A driverless airport tow tractor has a small camera low on each rear flank, looking straight out sideways. Design the housing that holds and shields it.

- It is fixed for good to a vertical 20 mm steel side plate.
- The camera's lead comes through a 13 mm hole in that plate. Take the hole's centre on the plate's outer face as datum.
- Camera: 60 wide, 45 deep, 40 mm high, with a lens nose 12 mm long in front. Its lead leaves the back at half height, level with the datum.
- The camera's middle stands 42 mm out from the plate. Its base has two M4 holes, 36 mm apart across the view, 9 mm deep.
- Rain, spray and knocks from baggage; the view must stay open.
- It may stand out 200 mm at most, to stay inside the mirrors.
- 120 a year.

The camera needs a floor, a roof and two sides, with an open front. A length of square tube is all of that in one piece, so I saw it from 80 × 80 × 3 mm S235 tube and weld one end to the plate.

Inside it is 74 mm square, which leaves 7 mm on each side of the 60 mm camera. The camera stands on the lower wall, which brings its lead level with the hole in the plate.

The lens ends 42 + 22.5 + 12 = 76.5 mm from the plate. At 90 mm long, the tube reaches 13.5 mm past it, so a trolley hits steel first, and the lens still sees 56° down over the lip.

Two 4.5 mm holes in the lower wall take the camera's M4 screws from below. With 10 mm screws, 7 mm of thread engages.

CAD program (CadQuery, mm):

```python
"""Sensor pod. A low bracket at each rear corner, with a camera that looks sideways.

x points out from the plate, z up. The origin is on the tube's axis at the plate's outer face, 17 mm above the datum, the centre of the lead's hole.
"""

import cadquery as cq

CLEAR = {3: 3.4, 4: 4.5, 5: 5.5, 6: 6.6, 8: 9, 10: 11, 12: 13.5, 14: 15.5, 16: 17.5, 20: 22}

CAMERA_SCREW_PITCH = 36
TUBE_WALL = 3
TUBE_R = 5
HOOD = 80
POD_L = 90
POD_CAMERA = (42, 0, TUBE_WALL - HOOD / 2)


def square_bar(size, r):
    return cq.Workplane("YZ").rect(size, size).extrude(POD_L).edges("|X").fillet(r)


screw_holes = (
    cq.Workplane("XY", origin=POD_CAMERA)
    .rarray(1, CAMERA_SCREW_PITCH, 1, 2)
    .circle(CLEAR[4] / 2)
    .extrude(-TUBE_WALL)
)

result = (
    square_bar(HOOD, TUBE_R)
    .cut(square_bar(HOOD - 2 * TUBE_WALL, TUBE_R - TUBE_WALL))
    .cut(screw_holes)
)
```
